Each corner of a 470 kg greenhouse machine needs a leg that sets its height. The leg slides in a square sleeve with a 52 mm bore, 250 mm long, and hangs on an M12 cross bolt 140 mm above the sleeve's lower end. A second bolt presses on one side face, 40 mm below the first, to take out the play. At middle height the leg's lower end, where a threaded foot plate is welded on, lies 288 mm below the cross bolt. From there the machine must go 200 mm up or down in steps of 50. On an uneven floor two diagonal legs may carry everything, 2.3 kN each. Floors are wet. 160 a year.

A 50 mm square tube leaves 1 mm all round in the sleeve, so it slides even when galvanised, and its flat faces give the pressing bolt something to bear on. I take S235 with a 4 mm wall. The cross bolt then bears with 2300 / (2 × 4 × 12) = 24 MPa.

Nine 13.5 mm holes at a pitch of 50 give the range, from 88 to 488 mm above the lower end. They run through one pair of walls only; the other pair stays whole for the pressing bolt. The tube is sawn to 508 mm, 20 mm past the last hole. At the highest setting 160 mm of leg still stands in the sleeve. At the lowest the end draws up inside it, so nothing on the tube may stand proud. Sawing and drilling are all it takes.

The model, in CadQuery:

```python
"""Leg."""

import cadquery as cq

CLEAR = {4: 4.5, 5: 5.5, 6: 6.6, 8: 9, 10: 11, 12: 13.5, 14: 16}
LEG_W = 50
LEG_WALL = 4
LEG_TOP = 590
PIN_Z, PIN_HOLE, LEG_STEP, LEG_HOLES = 370, CLEAR[12], 50, 9  # the height is set in steps, 200 up or down
FOOT_Z = 70
FOOT_T = 12
LEG_Z = FOOT_Z + FOOT_T
LEG_HOLES_Z = [PIN_Z - LEG_Z + LEG_STEP * (k - LEG_HOLES // 2) for k in range(LEG_HOLES)]


def rounded_bar(w, h, length, radius):
    return cq.Workplane("XY").rect(w, h).extrude(length).edges("|Z").fillet(radius)


def tube(w, h, wall, length):
    bore = rounded_bar(w - 2 * wall, h - 2 * wall, length, wall)
    return rounded_bar(w, h, length, 2 * wall).cut(bore)


pin_holes = (
    cq.Workplane("YZ", origin=(-LEG_W / 2, 0, 0))
    .pushPoints([(0, z) for z in LEG_HOLES_Z])
    .circle(PIN_HOLE / 2)
    .extrude(LEG_W)
)

leg = tube(LEG_W, LEG_W, LEG_WALL, LEG_TOP - LEG_Z).cut(pin_holes)

result = leg
```
